The upper half of an exoskeleton's adjustable shin hangs from the knee drive and guides the lower half. Datum: the knee drive's mounting face, z up the shin, x away from the leg.
- Top: a socket, cut to suit this part, encloses z −36 to −8, with an M5 screw from each x side at z −24.
- A collar, also cut to suit, sits at z −88 to −54, with an M5 screw from the leg side at z −71.
- Inside runs a slide of 37.7 x 18.7 mm, the longer side fore and aft. Two M6 clamp studs pass the outer wall at z −190 and −210.
- At the shortest setting the ankle housing rises to z −242.8.
- Loads at the top: 130 N m fore and aft, 80 N m sideways.
- Needed: 120 a year.

A stock rectangular tube already fits the slide. At 44.45 x 25.4 mm with a 3.175 mm wall, its inside is nominally 38.1 x 19.05 mm and leaves 0.4 mm of play fore and aft and 0.35 mm sideways. The clamps draw the slide against the outer wall and so take up the 0.35 mm; fore and aft only their friction holds it, and a hard load can shift it within the 0.4 mm. So the part is sawn from 6061-T6 and drilled in a jig, with no machining of its faces. An extruded tube's tolerances on width and wall can use up the play, so a slide is tried in each bar before it is sawn, and a tight bar is left out.

The long side lies fore and aft, where the larger moment acts: 130 N m gives about 31 MPa. Sideways, 80 N m gives another 31 MPa at the socket's screw holes. Even added together, that is far below what 6061-T6 bears.

It is 234 mm long, from the socket's floor to 0.8 mm above the ankle housing at its highest, so the slide keeps as much guidance as the shortest setting allows. The socket's and collar's M5 threads are in the wall itself. The stud holes are 6.4 mm, in the outer wall only.

The part in OpenSCAD (millimetres):

```openscad
// Shank tube.

$fn = 96;

STUD_SLOT = 6.4;
TUBE_W = 44.45;
TUBE_T = 25.4;
TUBE_WALL = 3.175;
TUBE_R = 4;
TUBE_Z = [-242, -8];
SOCKET_SCREW_Z = -24;
SHANK_STUDS = [-190, -210];
COLLAR_Z = [-88, -54];
eps = 0.01;

// Cuts a hole along x at height z, between the levels x0 and x1.
module drilled(diameter, z, x0, x1) {
    translate([x0 - eps, 0, z])
        rotate([90, 0, 90])
            cylinder(d = diameter, h = x1 - x0 + 2 * eps);
}

// The shank tube's outside, seen along it: x outward, y along the robot.
module tube_plan(play = 0) {
    radius = TUBE_R + play;
    offset(r = radius)
        square([TUBE_T + 2 * play - 2 * radius, TUBE_W + 2 * play - 2 * radius], center = true);
}

module tube() {
    difference() {
        translate([0, 0, TUBE_Z[0]])
            linear_extrude(height = TUBE_Z[1] - TUBE_Z[0])
                difference() {
                    tube_plan();
                    tube_plan(-TUBE_WALL);
                }
        drilled(5, SOCKET_SCREW_Z, -TUBE_T / 2, TUBE_T / 2);
        drilled(5, (COLLAR_Z[0] + COLLAR_Z[1]) / 2, -TUBE_T / 2, 0);
        for (z = SHANK_STUDS)
            drilled(STUD_SLOT, z, 0, TUBE_T / 2);
    }
}

tube();
```
